- Joins a small gear motor to the lead screw that slides a battery inside a sealed, dry tube.
- Distances run from the motor's face along the shaft.
- Motor shaft: Ø4 mm, ends at 14 mm, with a 0.5 mm deep flat on its last 8 mm.
- Lead screw: Ø6 mm, starts at 16.1 mm, with a 0.5 mm deep flat on its first 9 mm.
- Free room: from 5.5 to 27.6 mm, and 21 mm across.
- Torque 0.06 N m, both ways. The screw's thrust reaches the motor through this part: 60 N in use, 150 N at a stop.
- It must come apart with a hex key. Ten pieces a year.

The two shafts must share one axis, or the long screw whips. A rigid sleeve with both bores cut in one set-up on the lathe does that, and ten a year suit turning from 6061-T6 bar.

It is 20 mm long and 13 mm across, and sits from 6 to 26 mm. That gives the motor shaft 8 mm of grip and the screw almost 10, and it clears the moving carriage by 1.6 mm.

The 4 mm bore runs right through and opens to 6 mm halfway. The step stops the screw within 0.1 mm if its set screw slips under a push toward the motor. It does not stop a pull away from the motor, which comes when the battery is driven against its stop at the motor's end.

One M3 set screw bears on each flat, 4.5 and 15.5 mm from the sleeve's motor end. Torque is only 60/2 = 30 N at the motor shaft's surface. The wall is thick enough that a 4 mm long set screw does not stand out to catch a wire.

Thrust into the motor shaft rests on one set screw's grip, so that joint is to be tested at 150 N, pushed and pulled. A pull on the lead screw rests on its one set screw too, so that joint is to be pulled at 150 N as well.

CAD program (build123d, mm):

```python
"""Coupling. z = 0 is its motor end, 6 mm from the motor's face; +z points to the lead screw."""

from build123d import *

LEAD_IN = 0.4
LEAD_SCREW_D = 6
MOTOR_SHAFT_D = 4
COUPLING_D = 13
COUPLING_L = 20
UP = (Align.CENTER, Align.CENTER, Align.MIN)
CUT = Mode.SUBTRACT


def facing(origin, z, x=None):
    return Plane(origin=origin, z_dir=z, x_dir=x).location


def boss(d, start, end, mode=Mode.ADD):
    along = Vector(end) - Vector(start)
    with Locations(facing(start, along)):
        Cylinder(d / 2, along.length, align=UP, mode=mode)


def hole(d, start, end):
    boss(d, start, end, CUT)


COUPLING_SCREWS = (4.5, 15.5)

with BuildPart() as part:
    Cylinder(COUPLING_D / 2, COUPLING_L, align=UP)
    chamfer(part.edges().filter_by(GeomType.CIRCLE), LEAD_IN)
    Hole(MOTOR_SHAFT_D / 2)
    hole(LEAD_SCREW_D, (0, 0, COUPLING_L / 2), (0, 0, COUPLING_L))
    for z in COUPLING_SCREWS:
        hole(3, (0, 0, z), (COUPLING_D, 0, z))

result = part.part
```
